An air shroud of 1 mm plastic sheet spans a server above its processors and is held at each side wall by one small bracket. The same bracket should serve left and right, which makes 4,000 a year.

- Shroud: underside level is the height datum. One M3 screw from above, 9.6 mm in from the wall's inner face.
- Wall: two 3.2 mm rivets, 12 mm apart, 24.5 mm below the datum, evenly either side of the screw.
- Load: the fans can build up 900 Pa under the shroud, which lifts each bracket with up to 21 N.
- The screw is undone for service, with no access from below.

A plain angle does the job: one leg flat under the shroud, the other down the wall to the rivets. It is symmetrical about the screw, so turning it round suits the other wall.

It is 1 mm galvanised steel, 22 mm wide. The lift of 21 N acts 9.6 mm from the wall, so the bend sees 21 × 9.6 / (22 × 1² / 6) = 55 MPa, which soft sheet carries easily.

The wall leg is 30 mm long, which leaves 5.5 mm of metal below the rivets' centres. For the screw, the sheet is drawn down into a collar and tapped M3. That gives 2 mm of thread, four turns, with no loose nut underneath. A small progressive die blanks, draws and bends it from strip.

The part in CadQuery (millimetres):

```python
"""Shroud bracket. Drawn for the right wall, about its middle in y.

x = 0 is the server's middle and z = 0 its underside; the height datum, the shroud's underside, is at z = 155.
"""

import cadquery as cq

T, R = 1, 1  # thickness, inside bend radius
B = T + R  # from an outside corner to the start of its bend
RIVET_HOLE = 3.3
M3 = 3
COLLAR_H = 1
WIDTH = 438
TUB_T, SKIRT_GAP = 1.2, 0.2
XO = WIDTH / 2 - T - SKIRT_GAP  # outside of a wall
XI = XO - TUB_T  # inside of a wall
SHROUD_Z = 155
SHROUD_SCREW = (207, 703.5)
SHROUD_RIVETS = [(697.5, 130.5), (709.5, 130.5)]


def collar(body, x, y, z):
    """Extruded and tapped M3, standing on the sheet's face."""
    face = cq.Workplane("XY", origin=(x, y, z))
    boss = face.circle((M3 + T) / 2).extrude(-COLLAR_H)
    bore = face.circle(M3 / 2).extrude(2, both=True)
    return body.union(boss).cut(bore)


SHROUD_MIDDLE = (SHROUD_RIVETS[0][0] + SHROUD_RIVETS[1][0]) / 2

bracket = (
    cq.Workplane("XZ")
    .moveTo(SHROUD_SCREW[0] - 6, SHROUD_Z)
    .lineTo(XI - B, SHROUD_Z)
    .tangentArcPoint((XI, SHROUD_Z - B), relative=False)
    .lineTo(XI, SHROUD_Z - 30)
    .lineTo(XI - T, SHROUD_Z - 30)
    .lineTo(XI - T, SHROUD_Z - B)
    .tangentArcPoint((XI - B, SHROUD_Z - T), relative=False)
    .lineTo(SHROUD_SCREW[0] - 6, SHROUD_Z - T)
    .close()
    .extrude(11, both=True)
)

rivet_holes = (
    cq.Workplane("YZ", origin=(XI, 0, 0))
    .pushPoints([(y - SHROUD_MIDDLE, z) for y, z in SHROUD_RIVETS])
    .circle(RIVET_HOLE / 2)
    .extrude(4, both=True)
)
bracket = bracket.cut(rivet_holes)
bracket = collar(bracket, SHROUD_SCREW[0], 0, SHROUD_Z - T)

result = bracket
```
